Each leg of a gantry's columns needs a foot that spans a floor carriage. The leg is a 160 x 120 mm tube with a 4 mm wall, its 160 mm side across the carriage, centred on the foot. The carriage offers the top edges of two upright plates, 20 mm thick and 460 mm apart between centres, each with M10 threads at 0, ±52 and ±104 mm from the leg's centre and a 10 mm pin hole at +26 mm. Their spacing can be up to 1 mm out. The leg brings 10 kN down and 1 kN m of sideways rocking. A greasing unit with two M6 screws, 84 mm apart along the carriage, stands, seen from above with the pin holes ahead of the leg's centre, 180 mm to the left of that centre and 75 mm behind it. A cover plate begins 130 mm behind the centre. Quantity: 80 a year.

The foot works as a beam between two narrow edges. The worse edge carries 10 / 2 + 1 / 0.46 = 7.2 kN, at 150 mm from the leg's wall. In a plate 256 mm wide and 15 mm thick that gives 1.08 kN m over 9,600 mm³, or 112 MPa, which S235 takes.

The plate is laser-cut and welded to the leg. Welding pulls it out of flat, so only two lands, 30 mm wide, are milled 2 mm down to 13 mm. The unmilled middle is 430 mm wide and hangs between the carriage plates, 5 mm clear on each side.

Ten 12 mm holes on M10 screws take up 1 mm of error in the spacing. Two 10 mm pin holes are reamed together with the carriage once the column stands right. The 256 mm length stops 2 mm short of the cover plate. A 130 x 90 mm window opens into the leg, inside its walls.

The part in CadQuery (millimetres):

```python
"""Base plate. Spans the saddle; its lands are z = 0. One of the two in a column carries the lubricator."""

import cadquery as cq


def grid(xs, ys):
    return [(x, y) for x in xs for y in ys]


def row(count, pitch):
    """Evenly spaced values about zero."""
    return [(i - (count - 1) / 2) * pitch for i in range(count)]


CLEAR = {5: 5.5, 6: 6.6, 8: 9, 10: 11, 12: 13.5, 20: 22}  # ISO 273 clearance holes
DOWEL = 10
FACED_T, FACING, LAND = 13, 2, 30  # a bolted plate of a weldment bears on a land along two edges, milled after welding
SADDLE_HALF = 240
SKIRT_T = 20
LUBRICATOR_EARS = row(2, 84)
FLOOR_LUBRICATOR = (180, -255)
LEG_Y = 330
BASE_PLATE, BASE_WINDOW = (490, 256), (130, 90)
BASE_SCREW_X, BASE_SCREW_YS, BASE_DOWEL_Y = SADDLE_HALF - SKIRT_T / 2, row(5, 52), 26


def shifted(points, x, y):
    return [(a + x, b + y) for a, b in points]


BASE_SCREWS, BASE_DOWELS = (grid((-BASE_SCREW_X, BASE_SCREW_X), ys) for ys in (BASE_SCREW_YS, (BASE_DOWEL_Y,)))

w, length = BASE_PLATE
window = cq.Workplane("XY").rect(*BASE_WINDOW).extrude(50, both=True).edges("|Z").fillet(15)

plate = (
    cq.Workplane("XY")
    .rect(w, length)
    .extrude(FACED_T)
    .edges("|Z")
    .fillet(6)
    .union(cq.Workplane("XY").rect(w - 2 * LAND, length).extrude(-FACING))
    .cut(window)
)

result = (
    plate.faces(">Z")
    .workplane(origin=(0, 0, 0))
    .pushPoints(BASE_SCREWS)
    .hole(CLEAR[10] + 1)
    .pushPoints(BASE_DOWELS)
    .hole(DOWEL)
    .pushPoints(shifted(grid((0,), LUBRICATOR_EARS), -FLOOR_LUBRICATOR[0], -FLOOR_LUBRICATOR[1] - LEG_Y))
    .hole(6)
)
```
